Three segments feed current to the coils of a micro motor's rotor. Heights are from the face of the plastic sleeve's collar.
- Sleeve: 2.6 mm across, up to 2.3 mm high, with three ribs 0.28 mm wide between the segments. The collar is 4.6 mm across, with a radial groove 0.64 wide and 0.15 deep for each segment.
- Clamping ring: 2.885 mm bore, from 0 to 0.8 mm, with a 0.15 mm chamfer at the bore's lower end to clear the segments' bend.
- Carbon brushes: 0.9 mm high, centred at 1.5 mm.
- Each segment takes two ends of 0.06 mm enamelled wire, beyond the collar.
- A flat ring varistor, 4.6 to 6.2 mm across, is soldered on at height 0.
- Nothing may reach beyond 3.6 mm from the axis.
- Current: 0.26 A steady, 1.25 A peak.
- 1.5 million a year.

The segment has to be contact, lead and wire terminal at once. A single strip of copper does all three without a joint: it is stamped from 0.15 mm sheet and formed.

The contact face covers 106 degrees at 2.9 mm diameter. That leaves gaps of about 0.35 mm for the 0.28 ribs. The ring is then 0.015 mm tight over the three segments. The bar ends 0.1 mm below the sleeve's end, 0.25 mm past the brushes.

At the collar the strip turns outward into a tang, 0.6 mm wide, which lies in its groove and stops the segment from turning. The tang's upper face is flush with the collar, so the varistor rests flat on it.

At 3.3 mm radius the tang folds back under itself for 0.8 mm. The fold leaves 0.1 mm for the 0.06 wire, and is closed and fused only after winding.

The part in CadQuery (millimetres):

```python
"""Commutator segment. z = 0 is the tang's underside, 0.15 below the collar's face."""

from math import pi
import cadquery as cq

LEAD_IN = 0.1
SHIM_T = 0.15
REAR_BEARING_Z, ROTOR_FLOAT = 23.2, 0.1  # end float each way
SLEEVE_D = 2.6
SLEEVE_L = 3.1
COLLAR_T = 0.8
SLEEVE_Z = REAR_BEARING_Z - ROTOR_FLOAT - SHIM_T - SLEEVE_L  # the collar's underside, as a station along the motor's shaft
SEGMENT_T, SEGMENT_ARC, TANG_W, TANG_R, TANG_BEND, TANG_SUNK = 0.15, 106, 0.6, 3.3, 0.15, 0.15
HOOK_L, HOOK_GAP = 0.8, 0.1  # the tang's end stands open for the winder, and is then folded and fused over the wire
COMMUTATOR_D = SLEEVE_D + 2 * SEGMENT_T
TANG_Z = SLEEVE_Z + COLLAR_T - TANG_SUNK
SEGMENT_L = SLEEVE_Z + SLEEVE_L - TANG_Z - LEAD_IN


def hook_open():
    """Inner radius and length of the hook before it is folded; it has the same metal."""
    fold = (HOOK_GAP + SEGMENT_T) / 2
    start = TANG_R - fold - SEGMENT_T / 2
    developed = pi * fold + start - (TANG_R - HOOK_L)
    return start + TANG_BEND, TANG_BEND + developed - pi / 2 * (TANG_BEND + SEGMENT_T / 2)


def segment_section(folded):
    """Half section of a segment: the bar along Z, its tang turned outward at z = 0, and the hook at the tang's end."""
    inner, outer, t = SLEEVE_D / 2, COMMUTATOR_D / 2, SEGMENT_T
    start, tip = TANG_R - t - HOOK_GAP / 2, TANG_R - HOOK_L
    section = (
        cq.Workplane("XZ")
        .moveTo(inner, SEGMENT_L)
        .lineTo(outer, SEGMENT_L)
        .lineTo(outer, t + TANG_BEND)
        .tangentArcPoint((outer + TANG_BEND, t), relative=False)
        .lineTo(start, t)
    )
    if folded:
        section = (
            section.tangentArcPoint((start, -HOOK_GAP - t), relative=False)
            .lineTo(tip, -HOOK_GAP - t)
            .lineTo(tip, -HOOK_GAP)
            .lineTo(start, -HOOK_GAP)
        )
    else:
        r, length = hook_open()
        section = (
            section.tangentArcPoint((r + t, -TANG_BEND), relative=False)
            .lineTo(r + t, -length)
            .lineTo(r, -length)
            .lineTo(r, -TANG_BEND)
        )
    return (
        section.tangentArcPoint((start, 0), relative=False)
        .lineTo(inner + TANG_BEND + t, 0)
        .tangentArcPoint((inner, TANG_BEND + t), relative=False)
        .close()
    )


folded = True

beside_tang = (
    cq.Workplane("XY", origin=(0, 0, TANG_BEND + SEGMENT_T - SEGMENT_L))
    .rarray(1, TANG_W + TANG_R, 1, 2)
    .box(3 * TANG_R, TANG_R, SEGMENT_L, centered=(True, True, False))
)

result = (
    segment_section(folded)
    .revolve(SEGMENT_ARC, (0, 0, 0), (0, 1, 0))
    .rotate((0, 0, 0), (0, 0, 1), -SEGMENT_ARC / 2)
    .cut(beside_tang)
)
```
